Design the moving jaw that closes from below on an operating table's side rail and so fixes a holder arm to it.

- Datum: the clamp screw's axis, X toward the table.
- The screw turns in a bronze nut, whose 14 mm spigot is pressed into the jaw from below and whose 18 mm collar bears on the underside.
- The jaw slides on two hardened 12 mm pins at X 8, Y ±14.
- The rail's outer face rests on a fixed clamp body at X 20. Rails are 10 or 9.5 mm thick, with edge radii up to 3 mm. The jaw must draw either one against that body.
- Design pull of the screw: 2.5 kN. The tipping arm adds no more than this covers.
- Hands and cloths pass under it, with disinfectant.
- 60 a year.

A flat jaw would only lift the rail; this one must also pull it outward. I give it a 5 mm high hook with a 45° slope that starts at X 27, 7 mm behind the rail's outer face. The slope meets the lower inner edge of both rail thicknesses and wedges them against the body.

The block is 50 mm wide and 14 mm thick. The weakest section is 5 mm from the screw's axis, where the holes for nut and pins leave 19 mm of width and the rail's edge pushes 24 mm away: 2,500 x 24 / (19 x 14² / 6) = 97 MPa. The slope's sideways push adds up to about 45 MPa. That is low for 7075, which I choose because the hard rail touches it along a narrow line and would dent a softer alloy sooner.

It is milled in two set-ups and anodised. The pin holes are 0.1 mm over size so the jaw slides freely. The lower nose is rounded to 5 mm for hands and cloths. Left sharp, the underside's side and rear edges could cut a glove, so they have a 0.5 mm chamfer, as have the side and front edges of the hook's top. The nut's collar ends 1 mm from the rear edge and keeps its whole seat. The outside edges that the cuts for hook and nose leave are broken by the same 0.5 mm by hand, before anodising.

The part in CadQuery (millimetres):

```python
"""Clamp jaw, the right way up. The clamp screw's axis stands at X 110, Y 0, and the underside lies at Z 163."""

import math
import cadquery as cq

TONGUE_END = 153
JAW_NOSE_R = 5
HOOK_ROOT = 137
JAW_HOOK = 5
SPINDLE_X = 110
BODY_BACK = 100
JAW_W = 50
JAW_LOW = 163
JAW_T = 14
JAW_EDGE = 0.5                                       # chamfer; the nut's collar ends 1 from the rear edge
GUIDE_X = 118
GUIDE_Y = 14
GUIDE_D = 12
NUT_D = 14

GUIDES = [(GUIDE_X, -GUIDE_Y), (GUIDE_X, GUIDE_Y)]


def across(profile):
    """A prism right across Y, from its closed (x, z) profile."""
    return profile.extrude(JAW_W, both=True)


def nose_rounding(z, radius, way):
    """What comes off a nose right across Y to round its edge at z; way is 1 for an upper edge and -1 for a lower one."""
    x0, z0 = TONGUE_END - radius, z - way * radius
    mid = radius * math.sqrt(0.5)
    return across(
        cq.Workplane("XZ")
        .moveTo(x0, z)
        .threePointArc((x0 + mid, z0 + way * mid), (TONGUE_END, z0))
        .lineTo(TONGUE_END + 1, z0)
        .lineTo(TONGUE_END + 1, z + way)
        .lineTo(x0, z + way)
        .close()
    )


JAW_TOP = JAW_LOW + JAW_T

high = JAW_TOP + JAW_HOOK
jaw = (
    cq.Workplane("XY", origin=((BODY_BACK + TONGUE_END) / 2, 0, JAW_LOW))
    .rect(TONGUE_END - BODY_BACK, JAW_W)
    .extrude(high - JAW_LOW)
    .edges("|Z")
    .fillet(3)
)
# The cuts for hook and nose leave new edges, which are broken by hand to the same size.
jaw = jaw.faces("|Z").edges().chamfer(JAW_EDGE)
hook = across(
    cq.Workplane("XZ")
    .polyline([(0, JAW_TOP), (HOOK_ROOT, JAW_TOP), (HOOK_ROOT + JAW_HOOK, high), (0, high)])
    .close()
)
jaw = jaw.cut(hook).cut(nose_rounding(JAW_LOW, JAW_NOSE_R, -1))

top = cq.Workplane("XY", origin=(0, 0, JAW_TOP))
jaw = jaw.copyWorkplane(top).pushPoints([(SPINDLE_X, 0)]).hole(NUT_D)
jaw = jaw.copyWorkplane(top).pushPoints(GUIDES).hole(GUIDE_D + 0.1)

result = jaw
```
